A robot's sliding aluminium beam is driven by a pinion that stays in place. Design the toothed bar on the beam.

The pinion has 34 teeth, module 1.5, 20° pressure angle, and is hardened. Its axis is upright, 44 mm from the beam's side wall. It covers heights from 0 to 20 mm above a ledge that stands out 16 mm from that wall. The ledge is 10 mm thick and may be tapped.

Take positions forwards from the beam's rear end. The pinion meets the bar at 654 mm with the beam drawn back and at 54 mm with it out; allow at least 20 mm of overrun at each end. The bar may stand up to 10 mm past the beam's rear end.

The drive pushes with 445 N steadily and 1340 N at peak, through a million shots a year. There is no cover, and the air carries oil mist. 400 a year.

Flank pressure picks the steel: 190 x 2.5 x √(1340 / (51 x 20)) is about 540 MPa, and soft C45 takes about 490. So the bar is C45 with induction-hardened teeth. It is sawn from bright 20 mm square, cut, drilled, hardened, straightened and phosphated.

The pinion's pitch radius is 25.5 mm, which leaves 44 - 25.5 = 18.5 mm from wall to pitch line; the teeth add 1.5 and fill the square. The 20 mm height matches the pinion.

It has 160 teeth over 754 mm. Set 3.4 mm past the beam's rear end, it leaves 57 mm of overrun there and 97 mm at the front.

Nine countersunk M5 holes at 87 mm pitch lie 8 mm from the back, over the middle of the ledge. That leaves 3 mm between countersink and tooth roots. Hardening goes 1 mm under the roots, so the drilled back stays soft.

The model, in FreeCAD:

```python
"""Crosswise rack. x runs forwards from the bar's own rear end, 3.4 behind the beam's; the pitch line is on y = 0, with the teeth toward +y; z = 0 lies on the ledge."""

import math
import FreeCAD as App
import Part
from FreeCAD import Vector

MODULE = 1.5
PRESSURE_ANGLE = 20
TOOTH_PITCH = math.pi * MODULE
RACK_SIDE, RACK_HOLE_IN, RACK_END = 20, 8, 30
RACK_BACK = RACK_SIDE - MODULE  # from the pitch line
CROSSWISE_TEETH = 160
THREADS = {3: (0.5, 3.4, 6.5, 2.5), 4: (0.7, 4.5, 8, 3), 5: (0.8, 5.5, 10, 4), 6: (1, 6.6, 11, 5), 8: (1.25, 9, 15, 6), 12: (1.75, 13.5, 20, 10)}
FLAT_HEADS = {3: (6.72, 2), 4: (8.96, 2.5), 5: (11.2, 3), 6: (13.44, 4)}


def rack_holes(teeth):
    length = teeth * TOOTH_PITCH
    gaps = round(length / 100)
    pitch = round((length - 2 * RACK_END) / gaps)
    return [Vector(RACK_END + k * pitch, RACK_HOLE_IN - RACK_BACK, RACK_SIDE) for k in range(gaps + 1)]


teeth = CROSSWISE_TEETH

flank = math.tan(math.radians(PRESSURE_ANGLE))
tip, root = TOOTH_PITCH / 4 + MODULE * flank, TOOTH_PITCH / 4 - 1.25 * MODULE * flank
gaps = [((k + 0.5) * TOOTH_PITCH + u, v) for k in range(teeth) for u, v in ((-tip, MODULE), (-root, -1.25 * MODULE), (root, -1.25 * MODULE), (tip, MODULE))]
corners = [(0, -RACK_BACK), (0, MODULE), *gaps, (teeth * TOOTH_PITCH, MODULE), (teeth * TOOTH_PITCH, -RACK_BACK)]
outline = Part.makePolygon([Vector(x, y, 0) for x, y in corners + corners[:1]])
bar = Part.Face(outline).extrude(Vector(0, 0, RACK_SIDE))

down = Vector(0, 0, -1)
head_radius = FLAT_HEADS[5][0] / 2
for place in rack_holes(teeth):
    hole = Part.makeCylinder(THREADS[5][1] / 2, RACK_SIDE, place, down)
    countersink = Part.makeCone(head_radius, 0, head_radius, place, down)  # 90 degrees
    bar = bar.cut(hole).cut(countersink)

result = bar
Part.show(result)
```
